Where a robot's upper arm leaves the shoulder housing, radial screws join the two. They need a cover that keeps splashes out and leaves no step to catch a sleeve.

Measured from the housing's end face, plus toward the arm:

- Housing: 119 across up to −13, but 121.2 on two opposite sides, where it flares into the joint's barrel; then a seat 117 across up to the face
- Groove in the seat: −13 to −11.8, 0.6 deep
- Sixteen screw holes, 10 wide, round the seat at −6.5
- Arm tube: 92 across, with a seam at 0 to 1 and four pins at 5.5, all to be covered
- It arrives along the tube, after the screws are tight, and must come off again without tools
- 500 a year

It has to slide along a 92 mm tube and then snap over a 117 mm seat, so it must stretch: a TPE moulding in one piece.

The skirt fills the 13 mm seat with a wall of about 1.5. It is 120.2 across there, so a square end would stand 0.6 a side proud of the 119 housing, a step that can catch a sleeve. The end's outer edge therefore has a 0.6 bevel, down to 119. On the two flared sides it is the housing that stands proud of the skirt, by (121.2 − 120.2) / 2, or 0.5, and of the skirt's bevelled end by (121.2 − 119) / 2, or 1.1, and can catch a sleeve that moves toward it. The housing's designer is asked for a 1.1 bevel on that edge, down to 119, level with the skirt's end; until the housing has it, that step stays. At its end a barb, 116 across inside, snaps into the groove with 0.5 mm of hold a side. A sloped lead-in lets it ride over the seat.

Beyond the face the collar runs on for 7 mm, which covers seam and pins. Then it slopes down over another 8.3 mm, from 119.6 to 90.3, so a sleeve slides off. A slope that stopped at 94.8 would end in a blunt edge, which would stand 2.4 high on the tube and could catch a sleeve that moves toward the housing. Even at 91 the edge would be about 0.5, as much as the housing stands proud of the skirt. At 90.3 it is (90.3 − 89.9) / 2, or 0.2, too low to catch cloth. The whole piece is 28.3 long.

The lip is 90 across and 2.9 thick. On the tube it stretches by 92 / 90, or 2.2%: enough to press all round and keep splashes out, and still easy to push along by hand.

The part in FreeCAD (millimetres):

```python
"""Large collar."""

import FreeCAD as App
import Part
from FreeCAD import Vector


class WIDE:
    """The upper arm's coupling: the tube's diameter."""
    d = 92


class LARGE:
    """The shoulder's module: its diameter, and how far the collar runs before it slopes."""
    d, collar, coupling = 120, 20, WIDE


BAND_W, BAND_T = 13, 1.5
BEAD_W, BEAD_DEPTH = 1.2, 0.6  # the groove that bands and collars snap into
COLLAR_CONE, COLLAR_LIP, COLLAR_GRIP, COLLAR_BEVEL = 8.3, 2.9, 2, 0.6  # the bevel brings the skirt's end down to the housing


def outline(corners):
    """Points of a turned profile in the XZ plane from (diameter, z) corners; a third number chamfers that corner."""
    points = [Vector(d / 2, 0, z) for d, z, *_ in corners]
    out = []
    for k, (here, corner) in enumerate(zip(points, corners)):
        sides = (points[k - 1], points[(k + 1) % len(points)])
        out += [here + (side - here).normalize() * corner[2] for side in sides] if len(corner) > 2 else [here]
    return out


def turned(corners):
    """Half section of a turned shape, for revolving about Z."""
    points = outline(corners)
    return Part.Face(Part.makePolygon(points + points[:1]))


def bead_corners(m):
    """The barb inside a band or collar, with its lead-in"""
    seat, top = m.d - 2 * BAND_T, BEAD_W - BAND_W - 0.1
    tip = seat - 2 * BEAD_DEPTH + 0.2
    return [(seat, top), (tip, top), (tip, top - 0.4), (seat - 0.2, -BAND_W)]


def collar_corners(m):
    seat, crease, lip = m.d - 2 * BAND_T, m.collar - BAND_W, m.coupling.d - COLLAR_GRIP
    return [(m.d + 0.2, -BAND_W, COLLAR_BEVEL), (m.d - 0.4, crease), (lip + 0.3, crease + COLLAR_CONE), (lip - 0.1, crease + COLLAR_CONE),
            (lip, crease + COLLAR_CONE - COLLAR_LIP), (m.coupling.d + 1.8, crease + COLLAR_CONE - COLLAR_LIP), (seat - 0.6, crease - 0.9), *bead_corners(m)]


m = LARGE

collar = turned(collar_corners(m)).revolve(Vector(0, 0, 0), Vector(0, 0, 1), 360)

result = collar
Part.show(result)
```
